Close the open back of a robot's base and carry its connections. Positions in mm from the table and the centreline, seen from behind, right positive.

The base's flat rear face is 93.5 wide and ends at 162. The opening in it is 90 wide, from 5.5 to 158.6 high, with its corners cut off to leave metal for the base's M4 threads: (±42.4, 9.6), (±42.4, 157.8).

User ports: M14 air unions at (-34, 93.5) and (-12, 93.5), M12 at (-25, 110.5). Upright network coupler at (-30, 137): cut-out 17.4 × 19.4, M3 screws 26.8 apart. Upright D-sub at (-8.5, 135.5): cut-out 11.4 × 28.8, M3 screws 33.3 apart.

Two lids screw on from outside with M4. The cable lid's screws are at (29.4, 76.6) and (-29.4, 11.4), and it needs a 54 × 59 opening about (1, 44). The battery lid's are at (39.5, 146.5) and (4.8, 88.5), with 23 × 58 about (21.5, 118).

Indoors. The panel must be earthed through its screws. 4,000 a year.

All the work is in the openings, and they lie in one plane. A flat 1.5 mm DC01 sheet, laser-cut in one run, gives them all without tooling. It is powder-coated, with the seats of screws and nuts masked so that bare metal earths it.

The panel is 93 × 157.5 mm, from 4.5 to 162 mm high, with 3 mm corners. It stays inside the base's edges and laps the opening by at least 1 mm.

Holes for the unions are 14.2 and 12.2 mm, and the four fixing holes 4.5 mm. The D-sub's screw holes lie so near its cut-out that they run into it as one slot.

In 1.5 mm of sheet an M4 thread would have only two turns. The lids' four screws therefore get 5.4 mm holes for pressed-in nuts. At least 3 mm of metal stays between these holes and the windows, and 7 mm between the two sockets. The windows' corners are rounded, 8 mm for the cables and 3 mm for the battery.

CAD program (build123d, mm):

```python
"""Rear panel, drawn flat as seen from behind: x to the right of the centreline, y up from the table. Its inner face is z = 0."""

import math
from types import SimpleNamespace as Sizes
from build123d import *

SHEET = 1.5
REAR_PORTS = Sizes(air_6=[(-34, 93.5), (-12, 93.5)], air_4=(-25, 110.5), network=(-30, 137), dsub=(-8.5, 135.5))
NETWORK_CUT, NETWORK_EARS = (19.4, 17.4), 26.8  # RJ45 coupler
DSUB_CUT = (28.8, 11.4)
DSUB_EARS = 33.3
REAR_HALF, REAR_LOW, REAR_HIGH = 46.5, 4.5, 162
REAR_SCREWS = [(y, z) for y in (-42.4, 42.4) for z in (9.6, 157.8)]
GLAND_SCREWS = [(29.4, 76.6), (-29.4, 11.4)]
GLAND_WINDOW, BATTERY_WINDOW = (1, 44, 54, 59, 8), (21.5, 118, 23, 58, 3)  # x, y, width, height, corner
BATTERY_SCREWS = [(39.5, 146.5), (4.8, 88.5)]
CLEARANCE = {3: 3.4, 4: 4.5, 5: 5.5, 6: 6.6}
CLINCH_HOLE = 5.4


def polar(r, angle, centre=(0, 0)):
    return centre[0] + r * math.cos(math.radians(angle)), centre[1] + r * math.sin(math.radians(angle))


def circle_of(pcd, count, start=0, centre=(0, 0)):
    return [polar(pcd / 2, start + 360 * k / count, centre) for k in range(count)]


def port_openings(ports, turn):
    """Round holes (x, y, d) and windows (x, y, along x, along y, corner) of a set of user ports; turn lays the sockets along y."""
    holes = [(*p, 14.2) for p in ports.air_6] + [(*ports.air_4, 12.2)] + [(*p, CLEARANCE[3]) for p in circle_of(NETWORK_EARS, 2, turn, ports.network)]
    cuts = ((ports.network, NETWORK_CUT, 0.8), (ports.dsub, DSUB_CUT, 0.8), (ports.dsub, (DSUB_EARS + CLEARANCE[3], CLEARANCE[3]), 1.5))  # the D-sub's screw holes run into its window
    return holes, [(*centre, *(cut[::-1] if turn else cut), corner) for centre, cut, corner in cuts]


def cut_out(holes, windows=()):
    for x, y, d in holes:
        with Locations((x, y)):
            Circle(d / 2, mode=Mode.SUBTRACT)
    for x, y, *size in windows:
        with Locations((x, y)):
            RectangleRounded(*size, mode=Mode.SUBTRACT)


def rear_panel_openings():
    holes, windows = port_openings(REAR_PORTS, 90)
    holes += [(*p, CLEARANCE[4]) for p in REAR_SCREWS] + [(*p, CLINCH_HOLE) for p in GLAND_SCREWS + BATTERY_SCREWS]
    return holes, windows + [GLAND_WINDOW, BATTERY_WINDOW]


with BuildPart() as panel:
    with BuildSketch():
        with Locations((0, (REAR_LOW + REAR_HIGH) / 2)):
            RectangleRounded(2 * REAR_HALF, REAR_HIGH - REAR_LOW, 3)
        cut_out(*rear_panel_openings())
    extrude(amount=SHEET)

result = panel.part
```
